We are looking for the rail that carries a car's side glass on the two moving balls of its regulator.

Measure along the rail from the first glass bolt. Both bolts are M6 and the second is at 475 mm, with some scatter in the glass. Two acetal sliders, 14 x 16.2 x 8.3 mm, sit on balls with 7.5 mm necks and run along the rail as the arms swing. One centre moves between 41 and 154 mm, the other between 352 and 420 mm. Neither may slip out before the glass is fitted. A sheet tab with a foot 19 mm wide is joined to the glass side, centred at 285.5 mm.

At stall near the bottom of the travel the balls lift with 533 N in all, shared about equally, and the bolts hold it. Bolts must be reachable with a socket. Wet door, 100,000 a year.

Both sliders need the same long, straight guide, so the rail is one roll-formed C section of 1.2 mm S355, 19 x 11 mm, with a 10 mm gap for the necks. It is 495 mm long, 10 mm past each bolt.

The worst bending is at a ball near the bottom of the travel: 266 N x 134 mm = 36 N m, or about 130 MPa in the section.

One bolt hole is round, 7.5 mm. The other is a slot 10.5 mm long, which takes up the scatter in the glass. The lips stop 23 mm from each end, since a socket would not pass through the gap. The open ends also let the sliders in.

After that the last 3 mm of each lip is staked down by its own thickness. These four dents block the sliders, which never come near them in use, and cost no extra piece.

The tab is held by two projection welds 9 mm apart, which leave shallow dents inside. Zinc plating follows the welding.

The model, in FreeCAD:

```python
"""Glass channel. X is measured from the rail's end, 10 mm before the first glass bolt."""

import math

import FreeCAD as App
import Part
from FreeCAD import Vector

RAIL_W, RAIL_GAP, RAIL_NOSE, CRIMP_L = 19, 10, 10, 3
RAIL_H, RAIL_T = 11, 1.2
GLASS_L = 495
GLASS_LIPS = (23, 472)
GLASS_HOLES, GLASS_HOLE, GLASS_SLOT = (10, 485), 7.5, 10.5  # for the glass's M6 bolts
TAB_X = 295.5
SPOT_PITCH = 9
SPOT = (4, 0.15)


def rounded_bar(length, width, height, z, radius):
    """A bar along X, its four long edges rounded."""
    bar = Part.makeBox(length, width, height, Vector(0, -width / 2, z))
    return bar.makeFillet(radius, [e for e in bar.Edges if e.BoundBox.XLength > length / 2])


def channel(length, lips):
    """A C section along X, its back on z = 0."""
    inside = rounded_bar(length, RAIL_W - 2 * RAIL_T, RAIL_H - 2 * RAIL_T, RAIL_T, RAIL_T)
    gap = Part.makeBox(length, RAIL_GAP, RAIL_H, Vector(0, -RAIL_GAP / 2, RAIL_H / 2))
    rail = rounded_bar(length, RAIL_W, RAIL_H, 0, 2 * RAIL_T).cut(inside).cut(gap)
    for end, lip in zip((0, length), lips):
        run = abs(lip - end)
        rail = rail.cut(
            Part.makeBox(2 * run, RAIL_W, RAIL_H, Vector(end - run, -RAIL_W / 2, RAIL_H - 2 * RAIL_T))
        )
        for side in (1, -1):  # a 45 degree corner of the flat strip, carried round the bend
            bend = 1.5 * RAIL_T
            flat = (RAIL_W - RAIL_T) / 2 - bend - RAIL_NOSE / 2
            sections = []
            for run in (0.1, 2, 3, 4, 5, RAIL_H + 1):
                turn = min(max(run - flat, 0) / bend, math.pi / 2)
                rise = max(run - flat - bend * math.pi / 2, 0)
                point = Vector(
                    end,
                    side * (RAIL_NOSE / 2 + min(run, flat) + bend * math.sin(turn)),
                    RAIL_T / 2 + bend * (1 - math.cos(turn)) + rise,
                )
                along = Vector(run, 0, 0)
                across = Vector(0, -side * math.sin(turn), math.cos(turn)) * (0.75 * RAIL_T)
                corners = [
                    point - along - across,
                    point + along - across,
                    point + along + across,
                    point - along + across,
                ]
                sections.append(Part.makePolygon(corners + corners[:1]))
            rail = rail.cut(Part.makeLoft(sections, True, True))
    return rail


def slot(x, length, width, height):
    """A slot along X, centred on x, from z = 0 up."""
    r = width / 2
    x0, x1 = x - length / 2 + r, x + length / 2 - r
    outline = Part.Wire([
        Part.LineSegment(Vector(x0, -r, 0), Vector(x1, -r, 0)).toShape(),
        Part.Arc(Vector(x1, -r, 0), Vector(x1 + r, 0, 0), Vector(x1, r, 0)).toShape(),
        Part.LineSegment(Vector(x1, r, 0), Vector(x0, r, 0)).toShape(),
        Part.Arc(Vector(x0, r, 0), Vector(x0 - r, 0, 0), Vector(x0, -r, 0)).toShape(),
    ])
    return Part.Face(outline).extrude(Vector(0, 0, height))


staked = True

lip = (RAIL_W - RAIL_GAP) / 2 - RAIL_T
rail = channel(GLASS_L, GLASS_LIPS)
rail = rail.cut(Part.makeCylinder(GLASS_HOLE / 2, RAIL_T, Vector(GLASS_HOLES[0], 0, 0)))
rail = rail.cut(slot(GLASS_HOLES[1], GLASS_SLOT, GLASS_HOLE, RAIL_T))
for x in (TAB_X - SPOT_PITCH / 2, TAB_X + SPOT_PITCH / 2):  # dents of the tab's two welds
    rail = rail.cut(Part.makeCylinder(SPOT[0] / 2, 2 * SPOT[1], Vector(x, 0, RAIL_T - SPOT[1])))
if staked:  # the lips' ends are driven down once the sliders are in
    crimps = [
        Part.makeBox(CRIMP_L, lip, RAIL_T, Vector(x, y, RAIL_H - RAIL_T))
        for x in (GLASS_LIPS[0], GLASS_LIPS[1] - CRIMP_L)
        for y in (RAIL_GAP / 2, -RAIL_GAP / 2 - lip)
    ]
    driven = [crimp.translated(Vector(0, 0, -RAIL_T)) for crimp in crimps]
    rail = rail.multiFuse(driven).removeSplitter()
    for crimp in crimps:
        rail = rail.cut(crimp)

result = rail
Part.show(result)
```
